Design the piece that holds a conveyor rail down on its cabinet, one at each corner, 800 a year.

Take as datum the outer side face of the cabinet's corner leg, at the height of the rail's underside. The leg is stainless tube with a 1.2 mm wall and 2.4 mm corner radii; its top ends 0.8 mm below the datum. The rail runs straight out over the leg and beyond it. It is 40 mm wide, and its centreline lies 5 mm inward of the middle of the leg's 30 mm face. A T-slot runs along the middle of its underside and takes M6 nuts anywhere.

The lid's folded edge ends 17 mm inward of the rail's centreline; stay clear of it. Screws must be reachable from below with a straight key. When the machine is lifted by its conveyor, each corner carries 180 N downward.

The rail already rests on the cabinet, so this piece only has to pull it down and carry the cabinet when the machine is lifted. A flat tab of 4 mm 304, 30 × 24 mm, welded on edge to the leg does that without a fold.

The 6.6 mm hole lies 18 mm out from the leg, which leaves room for a washer, a screw head and a straight key. About 20 mm of the tab's width and 3.2 mm of its thickness meet the leg's flat, so if the tab stood out alone, bending there would be 180 × 18 / (20 × 3.2² / 6) = 95 MPa. The leg's 1.2 mm wall could not take that moment: 180 × 18 / (20 × 1.2² / 6) = 675 MPa, against a yield of about 210 MPa. It does not have to, because the screw holds the tab flat under the rail, and the tab's outer end, 12 mm past the hole, bears up against it. The wall then carries little more than the plain 180 N, the screw pulls 180 × 30 / 12 = 450 N, and the tab bends most at the hole, with 180 × 18 / ((24 − 6.6) × 4² / 6) = 70 MPa. For this the tab's top must lie level with the rail's underside, with no weld bead standing above it.

Half the width is 12 mm, which leaves 5 mm to the lid's folded edge. The two outer corners are rounded to 4 mm, since they stick out at hand height. Laser cutting makes outline and hole in one go, and tumbling takes off the burr.

CAD program (CadQuery, mm):

```python
"""Rail lug. Welded to a leg's outer side, its top level with the rail's underside.

x = 0 is the leg's face, y = 0 the rail's centreline, and z = 0 the lug's underside, 4 mm below the datum.
"""

import cadquery as cq

CLEAR = {3: 3.4, 4: 4.5, 5: 5.5, 6: 6.6, 8: 9}
RAIL_LUG, RAIL_LUG_HOLE = (30, 24, 4), 18  # the conveyor is screwed down outside the cabinet

lug = (
    cq.Workplane("XY")
    .box(*RAIL_LUG, centered=(False, True, False))
    .edges("|Z and >X")
    .fillet(4)
)
hole = (
    cq.Workplane("XY")
    .center(RAIL_LUG_HOLE, 0)
    .circle(CLEAR[6] / 2)
    .extrude(RAIL_LUG[2])
)

result = lug.cut(hole)
```
